The chest cover of a human-shaped robot is held to a steel spine at waist height. Design the member that links them.

Datum: the spine's centre line at floor level; x sideways, y to the back.

- The spine is a 40 mm square steel tube; its back face is at y = 20.
- Two sheet brackets inside the cover bear on this part from the front, in the plane y = 20. Their M4 nuts are at x = ±130, height 903, with axes front to back. The screws are driven from behind, each with a 9 mm washer under its head.
- The cover settles by up to 0.5 mm in any direction when it is fitted.
- The cover's inside leaves 142 mm to each side.
- Staff may push the robot by its cover: take 100 N on one bracket.

Needed: 200 a year, for dry indoor use.

The brackets bear in the same plane as the spine's back face, so a straight bar welded across that face meets them without any offset. Square tube gives flat faces for the spine, the brackets and the screw heads.

I use 20 × 20 × 2 mm tube in S235, sawn 280 mm long. It runs 10 mm past each screw and stays 2 mm inside the room at each end. A push of 100 N acts 110 mm from the spine's side, so 11 N·m on a modulus of about 690 mm³ gives 16 MPa.

The two holes go right through, front to back, and are 5.5 mm for M4 screws. That leaves 0.75 mm all round for the cover to settle. They are drilled after the bar is welded on, so welding distortion doesn't move them.

CAD program (OpenSCAD, mm):

```openscad
// Waist crossbar. The origin is the bar's centre, which lies at y = 30, height 903 from the brief's datum.

$fn = 96;
eps = 0.01;

clear_5 = 5.5;  // ISO 273, medium
crossbar = 20;
tube_wall = 2;
tube_corner = 4;
crossbar_end = 10;
reach = 129.7;  // from the centre to the screw at each end

module rounded_square(size, r) {
    offset(r = r)
        square(size - 2 * r, center = true);
}

module square_tube(size) {
    difference() {
        rounded_square(size, tube_corner);
        rounded_square(size - 2 * tube_wall, tube_corner - tube_wall);
    }
}

difference() {
    rotate([90, 0, 90])
        linear_extrude(height = 2 * round(reach + crossbar_end), center = true)
            square_tube(crossbar);

    for (side = [-1, 1])
        translate([side * reach, 0, 0])
            rotate([90, 0, 0])
                cylinder(d = clear_5, h = crossbar + 2 * eps, center = true);
}
```
